This piece joins a cart's steered drive to the two rods on which it rides up and down. From the steering axis, x forward: the bearing housing is 60 mm across, with four M5 screws on a 71 mm circle. The rods' sockets, at y = ±128, have 24.96 mm bosses that must set the rods' pitch, and four M5 each on 52 mm circles. At y = −72 sits a motor with a 40 mm pinion and M4 screws on a 49.5 mm square; at y = 72, a sensor with an M10 × 0.75 neck. A 10 mm stop pin stands 70 mm behind the axis and may swing 60° each way. Two aprons need M4 pairs 88 mm apart, at x = −72 and 40. The wheel pushes up with 555 N, and a skid adds a 70 N m tilt. The need is 100 a year, indoors.

Everything mounts square to one plane, so a flat plate will do: 6 mm S235, laser cut, with the close holes reamed or tapped afterwards. That thickness gives the M5 screws threads without nuts. It is zinc plated, because paint under the sockets would creep and let the rods lean.

The rods' holes are reamed to 25 mm for the bosses. The housing gets 60.3 mm, and the pinion passes through a 42 mm hole.

The stop pin runs in a 12 mm wide arc slot. Its ends are placed so that the pin meets them at exactly 60°.

The outline is 138 mm wide at the middle and tapers to 60 at its ends. Across the pinion's hole about 88 mm of plate remains, or 525 mm³. Lift gives 277 × 56 = 15.5 N m there and a sideways skid about 35 more: roughly 100 MPa against 235.

CAD program (OpenSCAD, mm):

```openscad
// Carriage.

$fn = 96;

GEAR_GUARD_SCREWS = 88;
X_GEAR_GUARDS = [-72, 40];
MODULE = 2;
GEAR_TEETH = 54;
PINION_TEETH = 18;
GEAR_CENTRES = MODULE * (GEAR_TEETH + PINION_TEETH) / 2;
CARRIAGE_T = 6;
TURRET_D = 60;
TURRET_PCD = 71;
STEER_SCREWS = 49.5;
STEER_RANGE = 60;
STOP_R = 70;
STOP_D = 10;
Y_GUIDE = 128;
ROD_SOCKET = 25;
SOCKET_PCD = 52;

function polar(r, degrees) = r * [cos(degrees), sin(degrees)];

function grid(a, b, centre = [0, 0]) =
    [for (s = a > 0 ? [-1, 1] : [0], u = b > 0 ? [-1, 1] : [0])
        centre + [s * a / 2, u * b / 2]];

function ring_of(pcd, count = 4, start = 45) =
    [for (k = [0 : count - 1]) polar(pcd / 2, start + 360 * k / count)];

module holes(d, places) {
    for (p = places) translate(p) circle(d = d);
}

module slot_arc(r, start, stop, width, steps = 72) {
    angles = [for (k = [0 : steps]) start + (stop - start) * k / steps];
    polygon([
        for (a = angles) polar(r + width / 2, a),
        for (k = [steps : -1 : 0]) polar(r - width / 2, angles[k])
    ]);
    holes(width, [polar(r, start), polar(r, stop)]);
}

SOCKET_BOLTS = [for (s = [-1, 1], p = ring_of(SOCKET_PCD)) p + [0, s * Y_GUIDE]];

slot = STOP_D + 2;
end = Y_GUIDE + 27;
slot_half_angle = STEER_RANGE - 180 / PI / STOP_R;

linear_extrude(CARRIAGE_T)
difference() {
    offset(r = 15) offset(delta = -15)
        polygon([
            [-STOP_R - 18, -62], [-30, -end], [30, -end], [50, -62],
            [50, 62], [30, end], [-30, end], [-STOP_R - 18, 62]
        ]);
    slot_arc(STOP_R, 180 - slot_half_angle, 180 + slot_half_angle, slot);
    holes(TURRET_D + 0.3, [[0, 0]]);
    holes(MODULE * (PINION_TEETH + 2) + 2, [[0, -GEAR_CENTRES]]);
    holes(5, concat(ring_of(TURRET_PCD), SOCKET_BOLTS));
    holes(4, grid(STEER_SCREWS, STEER_SCREWS, [0, -GEAR_CENTRES]));
    for (x = X_GEAR_GUARDS) holes(4, grid(0, GEAR_GUARD_SCREWS, [x, 0]));
    holes(10, [[0, GEAR_CENTRES]]);
    holes(ROD_SOCKET, grid(0, 2 * Y_GUIDE));
}
```
